- Backs the foot of a moving sheet steel jaw on its outside and covers the ends of two M4 threads there.
- Datum: midway between the two fixing screws, on the jaw's outer face; x across, z up, mm.
- Fixing: M6 × 16 screws with 12 mm washers at x ±76, z 0, into nuts behind the 5 mm jaw. The nuts are 4 high.
- M4 threads to cover: x ±36, z 0.
- Two ribs cross over at x ±50, 4 thick. The opening under them runs from z −18.5 to 26.5 and is 6.5 deep. The part goes in sideways.
- The jaw's foot ends at x ±100.
- It rides on an air cylinder, so keep it light. Damp hall.
- 80 a year.

The opening under the ribs allows a flat strip and nothing taller. I mill it from 6061 flat bar in two set-ups, 186 × 44 × 6 mm, and anodise it. At 49 cm³ it weighs about 130 g; steel would weigh nearly three times that on a part that moves with every cycle.

The section leaves 0.5 mm under the ribs and 0.5 mm above and below, enough to slide in from the side. The length stays 7 mm inside the jaw's edge at each end and covers both M4 threads.

Two plain 6.6 mm holes take the screws. Bar, jaw and nut make 15 mm, so an M6 × 16 screw with its washer fills nearly the whole nut. The holes lie 4 mm below the bar's centre line because the opening is not symmetrical about the screws. The outer edges have 0.5 mm chamfers.

CAD program (FreeCAD, mm):

```python
"""Foot bar. The origin is the middle of the face that lies on the jaw, 4 above the brief's datum; x across, y up, z outward.

BAR_TOP and BAR_SCREW_Z are depths below the jaw's top edge.
"""

import FreeCAD as App
import Part
from FreeCAD import Vector

CLEAR = {3: 3.4, 4: 4.5, 6: 6.6, 8: 9, 10: 11}
BREAK = 0.5  # chamfer on machined edges
BAR_L, BAR_H, BAR_T, BAR_TOP = 186, 44, 6, 347
BAR_SCREW_X, BAR_SCREW_Z = 76, 373

bar = Part.makeBox(BAR_L, BAR_H, BAR_T, Vector(-BAR_L / 2, -BAR_H / 2, 0))
bar = bar.makeChamfer(BREAK, [e for e in bar.Edges if e.CenterOfMass.z > BAR_T - 0.01])
for s in (-1, 1):
    pos = Vector(s * BAR_SCREW_X, BAR_TOP + BAR_H / 2 - BAR_SCREW_Z, -1)
    bar = bar.cut(Part.makeCylinder(CLEAR[6] / 2, BAR_T + 2, pos))

result = bar
Part.show(result)
```
